- Drives a servo's output wheel and is the shaft for a faster gear below it.
- Datum: its end face toward the upper bush, z 0, counting downward.
- Upper bush: 2.8 mm bore, its mouth chamfered 0.2 mm, z −0.15 to −2.05.
- Driving wheel, pressed on: web z 0.15 to 1.6; 4.64 mm hole with ten keys for the gaps of a module 0.5 gear.
- Output wheel: 34 teeth, module 0.5, 20°, shift −0.4; 11 mm away; z 2.9 to 7.4. Ratio 34:10.
- Free gear: 2.8 mm bore, its upper mouth chamfered 0.3 mm, z 7.7 to 10.8; takes thrust only inside 3.69 mm diameter.
- Another wheel's tips pass 1.92 mm from this axis, z 7.65 to 9.5.
- Lower bush: 2.8 mm bore, z 10.8 to 12.7.
- At stall: 1.0 N m, 301 N on the upper bush, 215 N on the lower. Greased. 1,500 a year.

One piece carries the teeth and both journals, since a separate pin would take steel from a root only 4.15 mm across. Ten teeth shifted +0.4 span more than the output wheel's width.

At the upper end the teeth are turned down to a 4.65 mm collar for the driving wheel's keys. The collar is 1.6 mm long in a 1.45 mm web, so the pinion takes the thrust and the wheel's face stays clear.

Below the teeth, a 3.6 mm thrust face rests on the free gear and passes the neighbouring tips by 0.12 mm. The 2.77 mm stem then runs 5 mm, through that gear into the lower bush. Its root is the critical section: 215 × 3.75 / 2.09 = 386 MPa in bending, before notch effect, so it gets a 0.3 mm fillet.

The material is 16MnCr5: turned from both ends, hobbed, case-hardened, then ground on journals, thrust faces and collar.

The part in CadQuery (millimetres):

```python
"""Third pinion, modelled upside down: its upper end lies on z = 0 and the stem points to +z."""

import math
import cadquery as cq

EDGE = 0.2
PRESSURE_ANGLE, SHIFT, ROOT_ROUND = 20, 0.4, 0.5
MODULE, TEETH, BACKLASH = 0.5, 10, 0.01
TIP_D = MODULE * (TEETH + 2 + 2 * SHIFT)
ROOT_D = TIP_D - 4.5 * MODULE
FIRST_LENGTH = 3.1
LENGTH, COLLAR_D, COLLAR_L = 7.5, 4.65, 1.6
NICK = 0.1
BUSH_BORE = 2.8
BUSH_L = 1.6
BUSH_FLANGE_T = 0.3
RUNNING_PLAY = 0.03
JOURNAL_L = BUSH_L + BUSH_FLANGE_T
STEM_L = FIRST_LENGTH + JOURNAL_L
THRUST_D, THRUST_H, STEM_FILLET = 3.6, 0.2, 0.3  # the face that rests on the free gear, inside its roots and clear of the neighbouring wheel's tips


def tooth_gaps():
    """All the round-bottomed gaps of an involute gear, with a tooth on +x."""
    alpha, pitch_r = math.radians(PRESSURE_ANGLE), MODULE * TEETH / 2
    base_r, floor_r, top_r = pitch_r * math.cos(alpha), ROOT_D / 2, TIP_D / 2 + 0.04
    start_r = max(base_r, floor_r + ROOT_ROUND * MODULE)
    middle_r = (start_r + top_r) / 2
    thickness = MODULE * (math.pi / 2 + 2 * SHIFT * math.tan(alpha)) - BACKLASH

    def flank(r, side):
        roll = math.acos(base_r / r)
        half = math.pi / TEETH - (thickness / (2 * pitch_r) + math.tan(alpha) - alpha - math.tan(roll) + roll)
        return r * math.cos(half), side * r * math.sin(half)

    gap = (
        cq.Workplane("XY")
        .moveTo(*flank(start_r, -1))
        .threePointArc(flank(middle_r, -1), flank(top_r, -1))
        .lineTo(top_r + MODULE, 0)
        .lineTo(*flank(top_r, 1))
        .threePointArc(flank(middle_r, 1), flank(start_r, 1))
        .threePointArc((floor_r, 0), flank(start_r, -1))
        .close()
        .extrude(LENGTH)
        .val()
    )
    return (
        cq.Workplane("XY")
        .polarArray(0, 180 / TEETH, 360, TEETH)
        .eachpoint(lambda loc: gap.moved(loc))
    )


def pinion_blank():
    """The teeth run right through; at the end on z = 0 they are turned down to the collar that the wheel is pressed on."""
    collar, tip = COLLAR_D / 2, TIP_D / 2
    return (
        cq.Workplane("XZ")
        .polyline([(0, 0), (collar - NICK, 0), (collar, 2 * NICK), (collar, COLLAR_L), (tip, COLLAR_L), (tip, LENGTH - NICK),
                   (tip - NICK, LENGTH), (0, LENGTH)])
        .close()
        .revolve(360, (0, 0, 0), (0, 1, 0))
        .cut(tooth_gaps())
    )


def journal(length=JOURNAL_L, root=EDGE):
    """Stands on z = 0, with a fillet at its root and a lead-in at its end."""
    r = (BUSH_BORE - RUNNING_PLAY) / 2
    return (
        cq.Workplane("XZ")
        .moveTo(0, 0)
        .lineTo(r + root, 0)
        .radiusArc((r, root), root)
        .lineTo(r, length - EDGE)
        .lineTo(r - EDGE, length)
        .lineTo(0, length)
        .close()
        .revolve(360, (0, 0, 0), (0, 1, 0))
    )


blank, pin, stem = pinion_blank(), journal(), journal(STEM_L, STEM_FILLET)
thrust = cq.Workplane("XY", origin=(0, 0, LENGTH)).circle(THRUST_D / 2).extrude(THRUST_H)

result = (
    blank
    .union(pin.rotate((0, 0, 0), (1, 0, 0), 180))
    .union(thrust)
    .union(stem.translate((0, 0, LENGTH + THRUST_H)))
)
```
